- Encloses the sides and top of a vented tank on a small excavator. One tank holds hydraulic oil, another of the same size diesel; each must hold at least 10 litres.
- Datum: the middle of the tank's flat base plate, on its top face.
- Flat end plates close the tank; their outer faces are 320 mm apart and each is 1.9 mm thick.
- A filler neck of 44 mm diameter stands upright over the datum and passes through the deck.
- Room: 116 mm to either side of the datum, between a battery and the chassis wall, and 229 mm up to the deck. Bolt heads start 168 mm from the datum lengthwise.
- Loads: the liquid's weight, and shaking from a diesel engine.
- It must stay tight for years.
- 40 a year.

Every seam on a tank is a possible leak, so the two sides and the top are one sheet. It is cut by laser from 1.9 mm S235 and folded twice into an upside-down U. Only the edges at the base and the two ends, and the filler neck, are left to weld.

The U is 224 mm wide outside, which leaves 4 mm at each side of the room allowed, and 169 mm high. It is 316.2 mm long, so the end plates butt against its edges and come out at 320 mm. Inside that gives 220 × 167 × 316 mm, or 11.6 litres.

The folds have an inside radius of 2.5 mm, which the brake gives this sheet. A 44.3 mm hole in the middle of the top takes the filler neck, with 0.3 mm of play for welding.

The model, in CadQuery:

```python
"""Tank shell. The origin is under the base plate, 3.04 below the brief's datum; x runs along the tank, z up."""

import cadquery as cq

T2 = 1.9
T3 = 3.04
BEND = 2.5
WELD_PLAY = 0.3  # round a boss in its hole
TANK_L = 320
TANK_W = 224
TANK_H = 172
NECK_D = 44

length = TANK_L - 2 * T2

inside = (
    cq.Workplane("XY", origin=(0, 0, T3))
    .box(length, TANK_W - 2 * T2, TANK_H - T2 - T3, centered=(True, True, False))
    .edges("|X and >Z")
    .fillet(BEND)
)

shell = (
    cq.Workplane("XY", origin=(0, 0, T3))
    .box(length, TANK_W, TANK_H - T3, centered=(True, True, False))
    .edges("|X and >Z")
    .fillet(BEND + T2)
    .cut(inside)
    .faces(">Z")
    .workplane(origin=(0, 0, TANK_H))
    .hole(NECK_D + WELD_PLAY)
)

result = shell
```
